- Purpose: bring a heavy robot arm to rest when an axis overruns its range, and be thrown away afterwards.
- It stands on a flat cast seat, about 50 mm across at the narrowest of its four places, with one M10 thread.
- Its free end wears a bought polyurethane cap made for a 50 mm tube, 5 mm thick over the end. The cap's face must stand 67 mm above the seat.
- A flat iron face strikes it squarely.
- In a crash: absorb at least 4 kJ within 40 mm of travel, without ever pressing on the castings with more than 210 kN.
- One of the four places leaves only 27 mm of travel; less energy is accepted there.
- A fitter must be able to change it with a hex key.
- 400 a year, in a dusty workshop.

A rubber buffer springs back and would need far more length for 4 kJ. A thin steel cup folds up at a nearly steady force, and stays folded. S235 is soft enough to fold without cracking.

The cap fixes the outside at 50 mm, and the 67 mm height leaves 62 mm for the steel. The wall is 3.5 mm. I estimate that it folds at about 117 kN, so 39 mm takes 117 x 0.039 = 4.6 kJ. Where only 27 mm is free it takes 3.2 kJ.

A plain tube resists most just before its first fold. A groove 3 mm wide and 0.8 mm deep, 42 mm above the seat, thins the wall to 2.7 mm and starts the fold there. The estimated first peak is then under 185 kN. Both forces need a press test.

A 6 mm floor with an 11 mm hole takes the M10 screw from inside the cup, reached by a hex key once the cap is off.

The part in FreeCAD (millimetres):

```python
"""Stop bush."""

import FreeCAD as App
import Part
from FreeCAD import Vector

LEAD = 1  # lead-in chamfer
CLEARANCE = {3: 3.4, 4: 4.5, 5: 5.5, 6: 6.6, 8: 9, 10: 11, 12: 13.5, 16: 17.5, 20: 22}  # ISO 273
BUSH_D, BUSH_WALL, BUSH_LENGTH, BUSH_FLOOR = 50, 3.5, 62, 6
BUSH_GROOVE = 42, 3, 0.8  # from the foot, width, depth


def turned(corners):
    """Corners (radius, height) swept round the Z axis."""
    points = [Vector(r, 0, z) for r, z in corners]
    face = Part.Face(Part.makePolygon(points + points[:1]))
    return face.revolve(Vector(0, 0, 0), Vector(0, 0, 1), 360)


STOP_BUSH = [
    (CLEARANCE[10] / 2, 0),
    (BUSH_D / 2, 0),
    (BUSH_D / 2, BUSH_LENGTH - LEAD),
    (BUSH_D / 2 - LEAD, BUSH_LENGTH),
    (BUSH_D / 2 - BUSH_WALL, BUSH_LENGTH),
    (BUSH_D / 2 - BUSH_WALL, BUSH_FLOOR),
    (CLEARANCE[10] / 2, BUSH_FLOOR),
]

low, width, depth = BUSH_GROOVE
groove = turned([
    (BUSH_D / 2 - depth, low),
    (BUSH_D, low),
    (BUSH_D, low + width),
    (BUSH_D / 2 - depth, low + width),
])
bush = turned(STOP_BUSH).cut(groove)

result = bush
Part.show(result)
```
